A glass beam splitter, 12 mm wide, 18 long and 3 thick, divides a laser beam inside a dark optics box. It needs a holder on an aluminium wall 12 mm thick, which has a 6.1 mm hole and is open behind. The datum is the hole's axis at the wall's front. The beam crosses this axis 16 mm in front of the wall, and the splitter's coated face must lie on the axis, so that turning the holder to 45° does not shift the reflection. Within 4 mm of the beam there may be nothing but glass. Once set, the angle must stay; the glass weighs 2 g. Stray reflections are unwelcome. 300 a year.

Because the angle is set by turning about the hole, a turned part suits: a round head with a stud, in aluminium, black anodised against reflections.

The M6 stud is 20 mm long. It passes the 12 mm wall and a lock nut 7 mm high, and stands out by 1 mm. The last 0.5 mm is chamfer, and full thread should pass right through the nut's locking ring: a stud of 19 mm would end flush with the nut, with its chamfer still in the ring. An undercut beneath the head lets the shoulder sit flat. The head is 15 mm across and 11 high, so it clamps on a broad face and, once tight, holds its angle. But a lock nut drags the stud round while it is being tightened, and a plain round head would give a spanner no hold, so the angle would be lost as it is set. The head's lowest 4 mm therefore has two flats, 13 mm across and square to the seat's upright face, for a thin spanner; they clear the glass by 0.5 mm a side.

One milled step makes the seat. Its upright face lies 3 mm behind the axis, so glass 3 mm thick has its coated front exactly on it. The step's floor is 4 mm from the wall, and the glass reaches from 4 to 22 mm. The metal ends at 11 mm, 5 mm short of the beam. The glass is bonded over 12 × 7 mm, ample for 2 g.

CAD program (FreeCAD, mm):

```python
"""Mirror post."""

import FreeCAD as App
import Part
from FreeCAD import Vector

X, Y, Z = Vector(1, 0, 0), Vector(0, 1, 0), Vector(0, 0, 1)


def block(xs, ys, zs):
    size = [b - a for a, b in (xs, ys, zs)]
    return Part.makeBox(*size, Vector(xs[0], ys[0], zs[0]))


def turned(corners):
    """Revolves a half section of (radius, z) about z."""
    points = [Vector(r, 0, z) for r, z in corners]
    face = Part.Face(Part.makePolygon(points + points[:1]))
    return face.revolve(Vector(0, 0, 0), Z, 360)


post = turned([(0, -20), (2.5, -20), (3, -19.5), (3, -2), (2.3, -2), (2.3, 0), (7.5, 0), (7.5, 11), (0, 11)])
flats = [block((-8, 8), (v - 1, v + 1), (0, 4)) for v in (-7.5, 7.5)]  # flats, 13 across, for a thin spanner
for flat in flats:
    post = post.cut(flat)
post = post.cut(block((-3, 8), (-8, 8), (4, 11)))

result = post.removeSplitter()
Part.show(result)
```
